Two upright walls flank the battery in a mobile robot and stiffen the floor plate they stand on; 1,000 walls a year. Datum: the battery-side face, at the floor plate's top and mid-length. An electronics shelf lies 112.5 mm up, on M4 screws 17 mm outboard and 150 mm each way along. A strap crosses each end of the bay, 183.4 mm from the middle, on M4 screws 13 mm outboard and 59 mm up. In an emergency stop the 8.5 kg pack pushes a strap with up to about 40 N. The pack needs air. A drift must pass through to a 12 mm pivot pin 143 mm behind the middle and 27 mm up. Cables are tied 172 mm from the middle at heights of 15, 85 and 99 mm, in 4.8 mm holes.

Shelf, straps and floor all meet this wall, so I bend the seats for shelf and straps out of one 1.5 mm DC01 blank, whose plain lower edge is welded to the floor plate. A 24 mm flange at the top carries the shelf and makes the wall an angle section, stiff enough to serve as the floor plate's stringer. A tab 24 mm high turns outward at each end for a strap. All bends go outward, which keeps the battery's side smooth.

Three upright slots of 60 × 80 mm let air through. Two more, 36 × 84 mm, lie 143 mm each way from the middle. The rear one passes the drift. The front one is there because the opposite wall is the same piece turned round. The six tie holes are symmetrical for the same reason.

Holes of 5.4 mm in flange and tabs take M4 clinch nuts, since 1.5 mm is too thin for a useful thread.

The model, in build123d:

```python
"""Bay wall."""

import functools
import math
from build123d import *

SHEET_T = 1.5
FLOOR_Z, FLOOR_T = 52, 3
MID_POST = (202, 143)
FLOOR_TOP = FLOOR_Z + FLOOR_T
WHEEL_D = 140
PIVOT = (MID_POST[1], 82)
AXLE_Z = WHEEL_D / 2
BATTERY, BATTERY_PLAY, FOAM_T, FOAM_SQUEEZE = (180, 360, 100), 1, 5, 1.6
BATTERY_RAIL = (14, 560, 6)
STRAP_Z = 114
STRAP_W = 24
BAY_W, BAY_L, BAY_TAB, STRAP_SCREWS = BATTERY[0] + BATTERY_PLAY + 2 * BATTERY_RAIL[2], BATTERY[1] + 2 * (FOAM_T - FOAM_SQUEEZE), 20, 219
BAY_FLANGE = 24
BAY_SCREWS = (227, 300)
TIE_Y = 172
TIE_HOLE = 4.8
SUPPLY_ZS = (154, 140)
BATTERY_Z = FLOOR_TOP + BATTERY_RAIL[2]
SHELF_Z = BATTERY_Z + BATTERY[2] + BATTERY_PLAY / 2 + BATTERY_RAIL[2]
CLINCH = {3: (4.2, 6.3, 1.5), 4: (5.4, 7.9, 2), 5: (6.4, 8.7, 2), 6: (8.7, 11, 4)}  # self-clinching nuts and standoffs: hole, outside, height
SIDES = (1, -1)
once = functools.cache


def run(corners, shift=0, closed=False):
    """Lines and arcs through corners (x, y) or (x, y, radius), moved to the left by shift."""
    points, ends, arcs = [Vector(*c[:2]) for c in corners], [], []
    for k, p in enumerate(points):
        a, b = (p - points[k - 1]).normalized(), (points[(k + 1) % len(points)] - p).normalized()
        if not closed:
            a, b = (b, b) if k == 0 else (a, a) if k == len(points) - 1 else (a, b)
        turn, left = math.atan2(a.cross(b).Z, a.dot(b)), Vector(-a.Y - b.Y, a.X + b.X)
        p += left * (shift / (1 + a.dot(b)))
        radius = corners[k][2] - math.copysign(1, turn) * shift if len(corners[k]) > 2 else 0
        reach = radius * math.tan(abs(turn) / 2)
        ends.append((p - a * reach, p + b * reach))
        arcs.append([Edge.make_tangent_arc(ends[k][0], a, ends[k][1])] if reach > 1e-6 else [])
    edges = []
    for k in range(len(points) - (not closed)):
        edges += arcs[k] + [Edge.make_line(ends[k][1], ends[(k + 1) % len(points)][0])]
    return edges


def fold(corners, t):
    """The section of a bent sheet that lies t to the left of the corners. A bend without a radius has t inside."""
    corners = list(corners)
    for k in range(1, len(corners) - 1):
        if len(corners[k]) == 2:
            a, p, b = (Vector(*c[:2]) for c in corners[k - 1:k + 2])
            corners[k] = (*corners[k], 2 * t if (p - a).cross(b - p).Z > 0 else t)
    near, far = run(corners), run(corners, t)
    return Face(Wire([*near, Edge.make_line(near[-1] @ 1, far[-1] @ 1), *far, Edge.make_line(far[0] @ 0, near[0] @ 0)]))


def facing(at, normal, x=None):
    """A place whose z points along normal."""
    return Location(Plane(at, x_dir=x or ((0, 1, 0) if normal[0] else (1, 0, 0)), z_dir=normal))


@once
def make_bay_wall():
    """Welded along the floor plate as its stringer; its flange carries the shelf, and a tab at each end a strap."""
    height, half, strap = SHELF_Z - FLOOR_TOP, BAY_L / 2 - 2 * SHEET_T - 0.5, STRAP_Z - FLOOR_TOP
    with BuildPart() as wall:
        with BuildSketch(Plane.XZ):
            add(fold([(SHEET_T, 0), (SHEET_T, height - SHEET_T), (BAY_FLANGE, height - SHEET_T)], SHEET_T))
        extrude(amount=half, both=True)
        with BuildSketch(Plane.XY.offset(strap)):
            add(fold([(BAY_TAB, BAY_L / 2), (0, BAY_L / 2), (0, -BAY_L / 2), (BAY_TAB, -BAY_L / 2)], SHEET_T))
        extrude(amount=STRAP_W / 2, both=True)
        with BuildSketch(Plane.YZ):  # air for the battery, and the way of a drift to the pivot pin
            with Locations((0, height / 2)):
                with GridLocations(80, 0, 3, 1):
                    SlotOverall(80, 60, rotation=90)
                with GridLocations(2 * PIVOT[0], 0, 2, 1):
                    SlotOverall(84, 36, rotation=90)
            with Locations(*((s * TIE_Y, z - FLOOR_TOP) for s in SIDES for z in (AXLE_Z, *SUPPLY_ZS))):
                Circle(TIE_HOLE / 2)
        extrude(amount=2 * SHEET_T, both=True, mode=Mode.SUBTRACT)
        with Locations(((BAY_SCREWS[0] - BAY_W) / 2, 0)), GridLocations(0, BAY_SCREWS[1], 1, 2):
            Hole(CLINCH[4][0] / 2)
        with Locations(facing(((STRAP_SCREWS - BAY_W) / 2, 0, strap), (0, 1, 0))):
            Hole(CLINCH[4][0] / 2)
    return wall.part


result = make_bay_wall()
```
